A small carriage slides along two parallel rods between two end plates. Choose the rod; 300 are needed a year.

- The end plates are 15 mm thick, with 423 mm between their inner faces. They will be bored to suit, and each grips the rod with a set screw. Nothing may stand out beyond their outer faces.
- The carriage runs on plain wrapped bushes of a stock size with 1 mm walls, in an aluminium block.
- The same block has a bore of 32 mm parallel to the rod, 26 mm from axis to axis. At least 2 mm of aluminium must remain between that bore and the bush.
- Worst load on one rod: 96 N across it, with the carriage at mid-span. It may bend 1 mm at most.
- Speed 0.3 m/s, many thousand strokes a year, in a dry room with little care.

Stiffness sets the diameter. Taken as simply supported over 423 mm, a 12 mm steel rod under 96 N bends 0.72 mm, and a 10 mm rod 1.5 mm, which is too much. The stress at 12 mm is only 60 MPa.

The room allows it: a bush for 12 mm is 14 mm outside, which leaves 26 - 16 - 7 = 3 mm of aluminium.

The rod is hardened shaft steel, because plain bushes need a hard, smooth partner to last. It is cut and faced in the lathe, ground to 11.96 mm and oiled. The 0.04 mm below nominal is its running play, and lets it slide into the end plates' bores.

Its length of 453 mm is 423 + 2 x 15, so it ends level with the outer faces. Chamfers of 0.5 mm lead it through the bushes without scraping them. It has no flats or threads, since the set screws hold it.

CAD program (FreeCAD, mm):

```python
"""Traverse guide rod."""

import FreeCAD as App
import Part
from FreeCAD import Vector

LEAD = 0.5
END_T = 15
END_X = (-143.5, 294.5)
SLIDE_L = END_X[1] - END_X[0] + END_T
GUIDE_D = 12
ROD_PLAY = 0.04


def turned(*profile):
    """Revolves a half section of (radius, z) about z."""
    points = [Vector(r, 0, z) for r, z in profile]
    face = Part.Face(Part.makePolygon(points + points[:1]))
    return face.revolve(Vector(0, 0, 0), Vector(0, 0, 1), 360)


def shaft(d, length):
    r = d / 2
    return turned((0, 0), (r - LEAD, 0), (r, LEAD), (r, length - LEAD), (r - LEAD, length), (0, length))


rod = shaft(GUIDE_D - ROD_PLAY, SLIDE_L)

result = rod
Part.show(result)
```
